A crane carriage hangs from four trolleys that run in rails above it. This piece stands on the carriage's 10 mm steel corner plate and reaches up to one trolley. With the plate's top as datum, the trolley's 12 mm thick blade offers two 11 mm holes for M10 screws, 91 mm up and 34 mm apart, and lies flat against one face of the piece. The rail's underside is 115 mm up and moves past. In normal running each corner carries up to 1.5 kN downward, and the drive pulls along the rail with up to 375 N at the height of the screws. Only the blade's side is open to a key. Annual quantity: 160.

The lug works in tension, and also in bending because the blade lies beside it. From the middle of one 12 mm plate to the middle of the other is 12 mm, so 1.5 kN gives 18 N m. Across the two screw holes 48 x 12 mm remains, so bending gives 15.6 MPa and tension 2.6 MPa, together 18 MPa. S235 yields at 235 MPa.

I laser-cut it from 12 mm S235 and weld it upright on the corner plate. The thickness is set by the thread: screws enter from the blade's side only, so the lug itself is tapped M10, and 12 mm gives eight turns. The holes are left out of the laser cutting, then drilled 8.5 mm and tapped after welding, so heat cannot pull the two holes out of line with the blade.

The height is 107 mm. That leaves 16 mm of metal above the screw centres and 8 mm of air under the rail. The 68 mm width gives the foot a long weld against the drive's pull. It is powder coated together with its plate.

The part in CadQuery (millimetres):

```python
"""Trolley lug, drawn lying flat: y is its height above the corner plate's top, z its thickness."""

import cadquery as cq

BRIDGE_Z = 2345
LUG_HOLE_V = -24
LUG_HOLE_X = 17
DECK_Z = 2100  # the carriage's underside; this and BRIDGE_Z count from one level below the carriage
PLATE_T = 10
BEAM_H = 110
BEAM_TOP = DECK_Z + PLATE_T + BEAM_H
LUG_L, LUG_T, LUG_H = 68, 12, 107
BOTH = (-1, 1)

hole = BRIDGE_Z + LUG_HOLE_V - BEAM_TOP - PLATE_T

result = (
    cq.Workplane("XY")
    .box(LUG_L, LUG_H, LUG_T, centered=(True, False, False))
    .edges("|Z")
    .fillet(2)
    .faces(">Z")
    .workplane(origin=(0, 0, 0))
    .pushPoints([(s * LUG_HOLE_X, hole) for s in BOTH])
    .hole(10)
)
```
